A hand-tightened pipe clamp is drawn shut by this bolt, which swings on a 4 mm rivet in one fork and drops into the slot of a second fork, where an M6 wing nut pulls it with up to 1.67 kN. All distances run from the rivet's centre: the first fork's prongs are 6.9 mm apart there, with 8 mm of room on the side toward the pipe; the second fork's slot is 6.5 mm wide at its narrowest; the nut, threaded over 10 mm, seats at 26 mm, or 22 mm with the forks touching, and must hold by about 9 mm of thread when it first passes the fork at 46 mm. It works indoors in dry air at up to 150 °C, and 50,000 are needed a year.

Wire suits a long shank with an eye: 23MnB4 bolt steel, 5.3 mm thick, close to the pitch diameter of M6, so the thread can be rolled up to size. The eye is curled to a 5 mm centre-line radius. That leaves a 4.7 mm hole for the rivet and reaches 7.65 mm out, inside the 8 mm of room. A 60° bend at the neck centres the eye on the shank, so the pull runs straight through the rivet.

An open eye would see 1,670 N x 5 mm / 14.6 mm³ = 570 MPa in bending, and about 1.7 times that inside the curve, beyond the 640 MPa yield of class 8.8. The wire's end therefore stops about 2 mm short of the neck, a gap to be welded shut before tempering and nickel plating.

The tip is at 56 mm, 10 mm past the point where the nut meets the fork. The thread runs back to 20 mm, below the nut's lowest seat and clear of the bends.

The part in build123d (millimetres):

```python
"""Eye bolt. The eye about Z, the shank along +Y."""

from math import radians, sin
from build123d import *

THREAD_D = 6
WIRE_D = 5.3
BOLT_L = 56  # from the eye's centre to the tip
THREAD_L = 36
TIP_CHAMFER = 0.6
EYE_R = 5  # on the wire's centre line, also at the neck
NECK_BEND = 60  # centres the eye on the shank
NECK_Y = 2 * EYE_R * sin(radians(NECK_BEND))
EYE_BEND = 280  # the bender leaves the wire's end 2 short of the neck and a weld fills the gap

tip = Plane.XZ.offset(-BOLT_L)
with BuildPart() as bolt:
    with BuildLine():
        shank = Line((0, BOLT_L), (0, NECK_Y))
        neck = JernArc(shank @ 1, shank % 1, EYE_R, -NECK_BEND)
        eye = JernArc(neck @ 1, neck % 1, EYE_R, EYE_BEND)
    with BuildSketch(tip):
        Circle(WIRE_D / 2)
    sweep()
    with BuildSketch(tip):
        Circle(THREAD_D / 2)
    extrude(amount=THREAD_L)
    chamfer([bolt.faces().sort_by_distance(end)[0].edge() for end in (shank @ 0, eye @ 1)], TIP_CHAMFER)

result = bolt.part
```
